Under a V6 car diesel, this part closes the crankcase, completes the lower part of the gearbox face and carries the oil pan. Sizes are from the crank axis and the gearbox face, seen from the gearbox. The crankcase joint lies 62 mm below the axis, with M8 threads 119 mm to each side at 40, 100, 160, 240 and 320 mm forward. The pan's joint lies 135 mm below; its mouth runs from 221 mm left to 168 mm right and from 138 to 344 mm forward. The gearbox needs 10 mm holes at 101 right, 147 below and at 119 left, 103 below, and the starter a 13 mm hole at 166 right, 79 below. Rods sweep a 92 mm radius, and an oil pump hangs through into the pan. At the right an M8 stay for a pipe clip is screwed in at 136 right, 95.5 below and 80 forward, sloping 17° down as it leaves the casting. The left wing carries a 6 mm eye at 185 left, 69 below and 146 forward. Expect hot oil inside, salt spray outside, and 60,000 pieces a year.

The pan is wider than the crankcase, so the casting spreads into a wing at each side over the pan's mouth. Die-cast A380 suits this thin, branched shape at 60,000 a year. The general wall is 4 mm, the crankcase rail 6 mm, and the gearbox flange and pan lip 5.5 mm after milling; draft on its back thins the flange to 4.6 mm at the starter bolt and 4.3 mm at the rail. A hollow 2 mm deep in the gearbox face thins it further, to 3.1 to 3.5 mm below the pan's joint and to only 2.4 mm just outside the right crankcase wall, near the rail.

An upper die, a lower die and one slide at the gearbox face form it, with mostly 1.5 to 2° of draft. A 208 mm wide opening lets the rods and pump through. Behind the pan's mouth a 4 mm floor closes the casting.

The rail bolts go in from below. Those at 40 and 100 mm would be hidden by that rear part, so 20 mm wide pockets lead up to them. The stay's thread crosses the right pocket and, some 34 mm in, breaks through into the crankcase. Oil would creep out along it, so the stay must go in with sealing thread locker. Fifteen M6 screws hold the pan, in bosses that run into the wall where they stand close to it. The three joint faces are milled.

The model, in FreeCAD:

```python
"""Sump."""

import math

import FreeCAD as App
import Part
from FreeCAD import Vector

THREAD_PITCH = {6: 1, 8: 1.25}
UP = Vector(0, 0, 1)


def grid(xs, ys):
    return [(x, y) for x in xs for y in ys]


def box(x0, x1, y0, y1):
    return [(x0, y0), (x1, y0), (x1, y1), (x0, y1)]


def level(z):
    return App.Placement(Vector(0, 0, z), App.Rotation())


def under(z):
    """Looks down, with x mirrored."""
    return App.Placement(Vector(0, 0, z), App.Rotation(Vector(0, 1, 0), 180))


def rear(y, x=0, z=0):
    """Looks toward the gearbox."""
    return App.Placement(Vector(x, y, z), App.Rotation(Vector(1, 0, 0), 90))


def side(x):
    return App.Placement(Vector(x, 0, 0), App.Rotation(Vector(1, 1, 1), 120))


def rounded(corners, inset=0, z=0):
    """An outline from its corners (x, y, radius), counterclockwise."""
    points = [Vector(x, y, z) for x, y, _ in corners]
    stops = []
    for i, (_, _, r) in enumerate(corners):
        u = (points[i] - points[i - 1]).normalize()
        v = (points[(i + 1) % len(points)] - points[i]).normalize()
        inward = UP.cross(u + v).normalize()
        half = u.getAngle(v) / 2
        turn = 1 if u.cross(v).z > 0 else -1
        corner = points[i] + inward * (inset / math.cos(half))
        if r:
            r -= turn * inset
            reach = r * math.tan(half)
            middle = corner + inward * (turn * r * (1 / math.cos(half) - 1))
            stops.append([corner - u * reach, middle, corner + v * reach])
        else:
            stops.append([corner])

    edges = []
    for i, stop in enumerate(stops):
        edges.append(Part.LineSegment(stops[i - 1][-1], stop[0]).toShape())
        if len(stop) == 3:
            edges.append(Part.Arc(*stop).toShape())
    return Part.Wire(edges)


def prism(plane, points, height, r=0, taper=0):
    corners = [(x, y, r) for x, y in points]
    if taper:
        inset = height * math.tan(math.radians(taper))
        solid = Part.makeLoft([rounded(corners), rounded(corners, inset, height)], True, True)
    else:
        solid = Part.Face(rounded(corners)).extrude(UP * height)
    solid.Placement = plane
    return solid


def slot(x0, x1, r, z):
    """Round ends of radius r about x0 and x1."""
    return Part.Wire([
        Part.LineSegment(Vector(x0, -r, z), Vector(x1, -r, z)).toShape(),
        Part.Arc(Vector(x1, -r, z), Vector(x1 + r, 0, z), Vector(x1, r, z)).toShape(),
        Part.LineSegment(Vector(x1, r, z), Vector(x0, r, z)).toShape(),
        Part.Arc(Vector(x0, r, z), Vector(x0 - r, 0, z), Vector(x0, -r, z)).toShape(),
    ])


def pad(x0, x1, half, height, taper):
    """A drafted boss that is long in x, with round ends."""
    top = half - height * math.tan(math.radians(taper))
    return Part.makeLoft(
        [slot(x0 + half, x1 - half, half, 0), slot(x0 + half, x1 - half, top, height)], True, True
    )


def boss(z, spots, d, height, taper):
    top = d / 2 - height * math.tan(math.radians(taper))
    return [Part.makeCone(d / 2, top, height, Vector(x, y, z)) for x, y in spots]


def faced(plane, x, y, w, length, cutter, depth):
    return prism(plane, box(x - w / 2, x + w / 2, y - length / 2, y + length / 2), depth, cutter / 2)


def drilled(plane, spots, d, depth):
    axis = plane.Rotation.multVec(UP)
    return [
        Part.makeCylinder(d / 2, depth + 3, plane.multVec(Vector(x, y, -depth)), axis)
        for x, y in spots
    ]


def tapped(plane, spots, size, depth):
    pitch = THREAD_PITCH[size]
    return drilled(plane, spots, size, depth) + drilled(plane, spots, size - pitch, depth + 3 * pitch)


RAIL = -62
FRONT = 340
SUMP_BOLTS = grid((-119, 119), (40, 100, 160, 240, 320))
LIP = -135
LIP_T = 5.5
SUMP_WALL = 4
SUMP_TOP = 6
BELL_T = 5.5
LIP_OUTLINE = [(-221, 116), (177, 116), (184, 200), (184, 360), (-237, 360), (-237, 203)]
PAN_BOX = (-221, 168, 138, 344)
LIP_BOSSES = [(-145, 123), (167, 124)]
PAN_SCREWS = (
    grid((-230.5, 177.5), (212, 282, 353))
    + grid((-55, 55), (122.5, 353.5))
    + grid((-150, 130), [353.5])
    + [(-213, 124), *LIP_BOSSES]
)
WING_EYE = (-185, 146, -69)
LOWER_BELL = [
    (-140, RAIL + 1), (-139, -114), (-124, -114), (-81, -142), (-56, -160), (31, -167), (110, -158),
    (111, -131), (120, -112), (146, -93), (178, -89), (180, -69), (196, RAIL + 1),
]
LOWER_RECESS = [
    (-122, -66), (-108, -84), (-100, -112), (-50, -143), (-47, -157), (-25, -158), (-25, -145),
    (30, -145), (32, -160), (51, -156), (90, -136), (108, -110), (143, -80), (140, -66),
]
STAY = App.Placement(Vector(136, 80, -95.5), App.Rotation(Vector(0, 1, 0), 107))


def wing(plan, end_view, inset):
    """Drawn from the lip, and rounded toward its top across and along the engine."""
    top = max(z for _, z, _ in end_view)
    side_view = [(128, -150, 0), (348, -150, 0), (346, top + 0.5, 14), (130, top + 0.5, 14)]
    body = prism(level(LIP - 1), box(plan[0] + inset, plan[1] - inset, 127 + inset, 349 - inset), 80, 16 - inset, 1.5)
    for plane, view in ((rear(360), end_view), (side(-240), side_view)):
        envelope = Part.Face(rounded(view, inset)).extrude(UP * 440)
        envelope.Placement = plane
        body = body.common(envelope)
    return body


def column(x, y, d, top, inset=0):
    cone = boss(LIP - 1, [(x, y)], d - 2 * inset, top - LIP + 1 - inset, 2)[0]
    rim = max(cone.Edges, key=lambda edge: edge.CenterOfMass.z)
    return cone.makeFillet(0.3 * d - inset, [rim])


def sump_form(inset, start):
    """The crankcase's width from y = start, with a wing at each side over the pan."""
    form = wing(
        (-220, 0),
        [(-228, -150, 0), (10, -150, 0), (10, -68, 0), (-166, -68, 30), (-194, -80, 20), (-219, -122, 0)],
        inset,
    )
    form = form.fuse(wing((0, 172), [(-10, -150, 0), (174, -150, 0), (170, -104, 20), (-10, -104, 0)], inset))
    for sizes in ((-173, 141, 38, -74), (-198, 137, 22, -91), (148, 140, 36, -108)):
        form = form.fuse(column(*sizes, inset))
    height = RAIL - LIP + 2 - (SUMP_TOP + 1 if inset else 0)
    return form.fuse(
        prism(level(LIP - 1), box(-134 + inset, 134 - inset, start, 348 - inset), height, 6 - inset / 2, 1.5)
    )


def sump_cores():
    """What the upper die, the lower die and the slide at the gearbox face form."""
    window = prism(under(RAIL + 1), box(-104, 104, 24, FRONT - 8), RAIL + 1 - LIP - SUMP_WALL, 8, 1.5)
    window = window.cut(boss(LIP, [s for s in PAN_SCREWS if abs(s[0]) < 100 and s[1] < 130], 11, 16, 3))

    room = sump_form(SUMP_WALL, 128 + SUMP_WALL)
    for pocket in (
        box(-129, -109, BELL_T, 128),
        box(109, 129, BELL_T, 128),
        box(-106.5, -1.5, BELL_T, 22),
        box(1.5, 106.5, BELL_T, 22),
    ):
        room = room.fuse(prism(level(LIP - 1), pocket, RAIL - LIP + 1 - SUMP_TOP, 2.5, 1.5))
    room = room.fuse(boss(LIP - 1, PAN_SCREWS, 4.6, 10, 2))

    slide = prism(
        side(-150),
        [(-99, -175), (BELL_T - 0.7, -175), (BELL_T, LIP - 1), (BELL_T - 1.2, RAIL + 1), (-99, RAIL + 1)],
        355,
    )
    return window, room, slide


def sump_casting():
    window, room, slide = sump_cores()
    body = (
        prism(rear(BELL_T), LOWER_BELL, BELL_T + 1, 3, 2)
        .common(slide)
        .fuse(sump_form(0, 2))
        .cut(prism(rear(2), LOWER_RECESS, 4, 3, -3))
        .fuse(prism(level(LIP - 1), LIP_OUTLINE, LIP_T + 1, 10, 2))
    )
    for x, y in PAN_SCREWS:  # a boss that stands close to a wall runs into it
        inward = math.degrees(math.atan2(min(max(y, 143), 333) - y, min(max(x, -204), 156) - x))
        screw_pad = pad(-5.5, 6 if x < PAN_BOX[0] else 12, 5.5, 19 if (x, y) in LIP_BOSSES else 13, 2)
        screw_pad.Placement = App.Placement(Vector(x, y, LIP - 1), App.Rotation(UP, inward))
        body = body.fuse(screw_pad)
    eye_x, eye_y, eye_z = WING_EYE
    return (
        body.fuse(prism(rear(148), [(-224, LIP), (-190, LIP), (-190, -80), (-198, -84), (-221, -120)], 4, 2))
        .fuse(prism(rear(eye_y + 4, eye_x, eye_z), [(-10, -14), (10, -14), (7, 6), (-6, 6)], 4, 5))
        .fuse(prism(level(LIP - 1), box(129.5, 135.7, STAY.Base.y - 9, STAY.Base.y + 9), 54, 2, 1.5))
        .cut(window)
        .cut(room)
    )


# a hole that ends in a drill's point of 118 degrees
along = Vector(0, 1, 0)
wing_eye = Part.makeCylinder(3, 9, Vector(*WING_EYE) - along * 3, along).fuse(
    Part.makeCone(3, 0, 0.3 * 6, Vector(*WING_EYE) + along * 6, along)
)

result = (
    sump_casting()
    # rail
    .cut(faced(level(RAIL), 20, 170, 420, 400, 80, 3))
    .cut(drilled(level(RAIL), SUMP_BOLTS, 9, SUMP_TOP + 1))
    # pan face and screws
    .cut(faced(under(LIP), 26, 210, 460, 320, 40, 3))
    .cut(tapped(under(LIP), [(-x, y) for x, y in PAN_SCREWS], 6, 11))
    # gearbox face, starter bolt and gearbox bolts
    .cut(faced(rear(0), 25, -115, 400, 160, 80, 3))
    .cut(drilled(rear(0), [(166, -79)], 13, 7))
    .cut(drilled(rear(0), [(101, -147), (-119, -103)], 10, 8))
    # wing eye
    .cut(wing_eye)
    # stay
    .cut(tapped(STAY, [(0, 0)], 8, 39))
    .removeSplitter()
)
Part.show(result)
```
